- Datum: the wrist pivot's axis; forward and up are positive, sideways from the mid-plane.
- Job: hang a small servo with a suction cup from the end of a robot's forearm. A rod keeps this part level.
- Forearm end: 18 mm wide, on the pivot, sloping from 10° below level to past upright behind it. Two flanged bearings 4 x 9 x 4 mm (flange 1 mm) carry it, their inner ends 19 mm apart.
- Levelling rod: on a 6 mm cross pin, 34 mm forward and 24.7 mm up. It runs beside this part, 24 mm left of the mid-plane as seen facing forward.
- Servo: shaft down, 43.5 mm forward, ears seated 11 mm below the pivot. Case 22.8 x 12.2 mm, middle 38.2 mm forward; M2 ear screws 52.1 and 24.3 mm forward. It goes in from below with a flat lead on its rear end.
- An 18 mm wide tapped frame lies round the case, above the seat.
- Load: 4.9 N at the cup; the rod pulls 13 N.
- 2,000 a year, used indoors.

The bearings set the width: 19 mm between their inner ends plus 3 mm of reach on each side makes 25 mm outside. The load is only 4.9 N and every gram here hangs at the arm's far end, so 1.5 mm sheet is enough. 5052-H32 is laser-cut and bent to a channel. Bearing seats and pin holes are reamed through both flanges afterwards.

The floor is the servo's seat, 11 mm below the pivot. Between the bends 19 mm stays flat, which takes the 18 mm frame. Its window is 23.3 x 12.7 mm, 0.25 mm clear all round. A notch 5 mm wide and 1.5 deep at the rear lets the lead through, and runs into the rear screw's hole.

Nothing needs the floor behind the pivot, so it ends 1 mm in front of it. The flanges rise at the front to an 8 mm radius round the cross pin, and both hold the pin, since the rod pulls from one side.

The part in OpenSCAD (millimetres):

```openscad
// Wrist bracket. The origin is on the floor's underside, in the mid-plane, 11 mm straight below the pivot's axis; x points to the rear, z up.

$fn = 96;
eps = 0.01;

RELIEF = 0.5;  // a free edge stands this far from a bend
LEAD_IN = 0.3;
M2_CLEAR = 2.2;
PRESS = 0.01;  // a bearing in its N7 seat
END_FLOAT = 0.5;  // between the forearm and each bearing's inner end
PIVOT_BEARING = [4, 9, 4, 10.3, 1, 5.6, 7.9];  // F684ZZ
PIVOT_W = PIVOT_BEARING[2];
PIVOT_SEAT = PIVOT_BEARING[1] - PRESS;
PIVOT_REACH = PIVOT_W - PIVOT_BEARING[4];  // from a bearing's plain end to its flange
PIN_SEAT = 6;
WINDOW_PLAY = 0.5;
MICRO_L = 22.8;
MICRO_W = 12.2;
MICRO_AXIS = 6.1;
MICRO_PITCH = 27.8;
MICRO_MID = MICRO_AXIS - MICRO_L / 2;
MICRO_HOLES = [MICRO_MID - MICRO_PITCH / 2, MICRO_MID + MICRO_PITCH / 2];
FRONT_SIDE = 42;
FRONT_ANGLE = 144;
FORE_W = 18;
WRIST_T = 1.5;
WRIST_FLOOR = [-63, -1];
WRIST_H = 11;
WRIST_EYE_R = 7.5;
WRIST_TOP_R = 8;
WRIST_BROW = 8.5;
WRIST_THROAT = [-26.5, 21.5];
WRIST_ROUND = 7.5;
WRIST_W = FORE_W + 2 * (END_FLOAT + PIVOT_REACH);
WRIST_PIVOT = [0, WRIST_H];
WRIST_EYE = polar(FRONT_SIDE, FRONT_ANGLE, WRIST_PIVOT);
CUP_AHEAD = 43.5;
LEAD_NOTCH_L = 1.5;  // the micro servo's lead passes the floor here as the servo goes in
LEAD_NOTCH_W = 5;
MICRO_WINDOW_X = -CUP_AHEAD - MICRO_MID;
MICRO_WINDOW_ROUND = 0.6;
MICRO_SCREWS = [for (x = MICRO_HOLES) [-CUP_AHEAD - x, 0]];

function polar(radius, angle, centre = [0, 0]) = centre + radius * [cos(angle), sin(angle)];

function positive_angle(a) = (a % 360 + 360) % 360;

// Direction of the straight edge tangent to rounds a and b.
function way(a, b) =
    atan2(b[1] - a[1], b[0] - a[0]) - asin((b[2] - a[2]) / norm([b[0] - a[0], b[1] - a[1]]));

// Points of round b, between its neighbours a and c.
function round_points(a, b, c) =
    let (
        centre = [b[0], b[1]],
        r = b[2],
        start = way(a, b),
        sweep = positive_angle(way(b, c) - start) - (r < 0 ? 360 : 0),
        steps = ceil(abs(sweep) * $fn / 360)
    )
    r == 0 ? [centre] : [for (i = [0:steps]) polar(r, start - 90 + sweep * i / steps, centre)];

// Straight edges tangent to each round [x, y, radius] in turn, anticlockwise; radius 0 is a corner, a negative one a hollow.
module outline(rounds) {
    n = len(rounds);
    polygon([
        for (k = [0:n - 1])
            each round_points(rounds[(k + n - 1) % n], rounds[k], rounds[(k + 1) % n])
    ]);
}

module rounded_rectangle(length, width, r) {
    offset(r = r)
        square([length - 2 * r, width - 2 * r], center = true);
}

// A channel's web with its two bends, across x; its edges run into the flanges by eps.
module web_section(width, t) {
    intersection() {
        translate([0, 3 * t])
            difference() {
                rounded_rectangle(width, 6 * t, 2 * t);
                rounded_rectangle(width - 2 * t, 4 * t, t);
            }
        translate([-width / 2 - 1, -1])
            square([width + 2, 2 * t + 1 + eps]);
    }
}

module wrist_flange() {
    x0 = WRIST_FLOOR[0];
    x1 = WRIST_FLOOR[1];
    bend = 2 * WRIST_T;
    free = 2 * WRIST_T + RELIEF;
    top = [WRIST_EYE[0] - 0.5, WRIST_EYE[1], WRIST_TOP_R];
    neck = [WRIST_THROAT[0] - WRIST_ROUND + 1.5, WRIST_THROAT[1] + 4.5, -1];
    outline([
        [x0, bend, 0],
        [x1, bend, 0],
        [x1, free, 0],
        [WRIST_PIVOT[0], WRIST_PIVOT[1], WRIST_EYE_R],
        [WRIST_THROAT[0], WRIST_THROAT[1], -WRIST_ROUND],
        neck,
        top,
        [x0 + WRIST_ROUND, WRIST_BROW, WRIST_ROUND]
    ]);
}

module micro_window() {
    rounded_rectangle(MICRO_L + WINDOW_PLAY, MICRO_W + WINDOW_PLAY, MICRO_WINDOW_ROUND);
}

// The notch for the servo's lead runs out in a slot for the rear screw.
module wrist_window() {
    translate([MICRO_WINDOW_X, 0])
        micro_window();
    translate([MICRO_WINDOW_X + (MICRO_L + WINDOW_PLAY) / 2, 0])
        rounded_rectangle(2 * LEAD_NOTCH_L, LEAD_NOTCH_W, MICRO_WINDOW_ROUND);
    translate(MICRO_SCREWS[0]) {
        circle(d = M2_CLEAR);
        translate([-M2_CLEAR, -M2_CLEAR / 2])
            square(M2_CLEAR);
    }
}

// A seat with a lead-in, cut inwards from the outer face of the flange at +y or -y.
module seat(place, side, diameter, depth) {
    r = diameter / 2;
    translate([place[0], side * WRIST_W / 2, place[1]])
        rotate([side * 90, 0, 0])
            rotate_extrude()
                polygon([
                    [0, -eps],
                    [r + LEAD_IN + eps, -eps],
                    [r, LEAD_IN],
                    [r, depth],
                    [0, depth]
                ]);
}

module bracket() {
    difference() {
        union() {
            translate([WRIST_FLOOR[0], 0, 0])
                rotate([90, 0, 90])
                    linear_extrude(WRIST_FLOOR[1] - WRIST_FLOOR[0])
                        web_section(WRIST_W, WRIST_T);
            for (y = [-WRIST_W / 2 + WRIST_T, WRIST_W / 2])
                translate([0, y, 0])
                    rotate([90, 0, 0])
                        linear_extrude(WRIST_T)
                            wrist_flange();
        }
        translate([0, 0, -eps])
            linear_extrude(WRIST_T + 2 * eps) {
                wrist_window();
                translate(MICRO_SCREWS[1])
                    circle(d = M2_CLEAR);
            }
        for (side = [-1, 1])
            seat(WRIST_PIVOT, side, PIVOT_SEAT, WRIST_T + 1);
        seat(WRIST_EYE, -1, PIN_SEAT, WRIST_W + 1);
    }
}

bracket();
```
